The robot stands on two ribbed legs, each of which can be turned by hand at the hip and in its shoe; the whole robot weighs 1.8 N, and 200 legs are needed a year. With heights from the torso's underside, the leg goes up through a 16.1 mm hole in the 1.6 mm floor, where a foam washer of 16 × 20 × 4 mm must end at 2.7 mm under a knob with a round thread, 11 mm across, 3.2 mm pitch and 9.6 mm long. Below, it ends in the shoe's 16.1 mm socket, whose mouth is at -36.6 and floor at -45.8, and carries a 13 × 2 mm O-ring that snaps into a shallow groove at -41.6, 16.7 mm across.

The leg is a PLA column, 15.8 mm across and 50.1 mm long, printed upright so that both turning ends are round.

An 18.6 mm flange carries the torso. Its underside slopes out by 1.4 mm over 1.6 mm of height, so it prints without support. Above it the leg rises 4.3 mm: the floor's 1.6 and the foam's 2.7. The knob locks on that top face, which sets the squeeze however hard it is tightened.

The threaded hole is 0.3 mm larger than the knob's thread and 12.8 mm deep, so the knob never bottoms. It leaves a wall of 7.9 - 5.65 = 2.25 mm.

Near the foot, a groove of 13.4 mm diameter holds the O-ring. From there to the shoe's groove is (16.7 - 13.4) / 2 = 1.65 mm, which squeezes the 2 mm cord by 17.5%. The groove's upper side slopes at 45°, again for printing. Five ribs, 7 mm apart, give the look.

The part in CadQuery (millimetres):

```python
"""Leg. z = 0 is the torso's underside, which rests on the flange; the knob locks against the leg's top."""

import cadquery as cq

play = 0.3
lead = 0.4  # lead-in chamfer
hip_washer, squeeze = (16, 20, 4), 0.32
hip_gap = round(hip_washer[2] * (1 - squeeze), 1)
ankle_ring, ankle_squeeze = (13, 2), 0.175
wall = 1.6
hip_z = 57
rib_r = 1
rib_sunk = 0.2
leg_d = 15.8
leg_ribs, leg_rib_pitch, hip_flange_d = 5, 7, 18.6
shoe_h = 20.4
socket_depth = 9.2
groove_z, groove_w, detent = 3, 2.4, 0.3  # the O-ring lies in a groove above the leg's end, and snaps into a shallow one in the shoe
groove_d = leg_d + play + 2 * detent - 2 * ankle_ring[1] * (1 - ankle_squeeze)
thread_d, thread_depth, thread_pitch, thread_l = 11, 1, 3.2, 9.6  # round thread


def round_thread(top, length, grow=0.0):
    """A right-hand round thread that runs down from z = top: an off-centre circle, twisted as it goes."""
    turn = (
        cq.Workplane("XY")
        .moveTo(thread_depth / 2, 0)
        .circle((thread_d - thread_depth + grow) / 2)
        .twistExtrude(-thread_pitch, 360)
    )
    thread = turn.translate((0, 0, top))
    for k in range(1, round(length / thread_pitch)):
        thread = thread.union(turn.translate((0, 0, top - k * thread_pitch)))
    return thread


r, foot, top = leg_d / 2, shoe_h - socket_depth - hip_z, wall + hip_gap
flange, root, low = hip_flange_d / 2, groove_d / 2, foot + groove_z
body = (
    cq.Workplane("XZ")
    .polyline([
        (0, foot), (r - lead, foot), (r, foot + lead),
        (r, low), (root, low), (root, low + groove_w), (r, low + groove_w + r - root),
        (r, r - flange - 0.8), (flange, -0.6), (flange, 0), (r, 0),
        (r, top - lead), (r - lead, top), (0, top),
    ])
    .close()
    .revolve(360, (0, 0, 0), (0, 1, 0))
)
ribs = (
    cq.Workplane("XZ")
    .pushPoints([(r - rib_sunk, -leg_rib_pitch * k) for k in range(1, leg_ribs + 1)])
    .circle(rib_r)
    .revolve(360, (0, 0, 0), (0, 1, 0))
)
leg = body.union(ribs).cut(round_thread(top, thread_l + thread_pitch, play))

result = leg
```
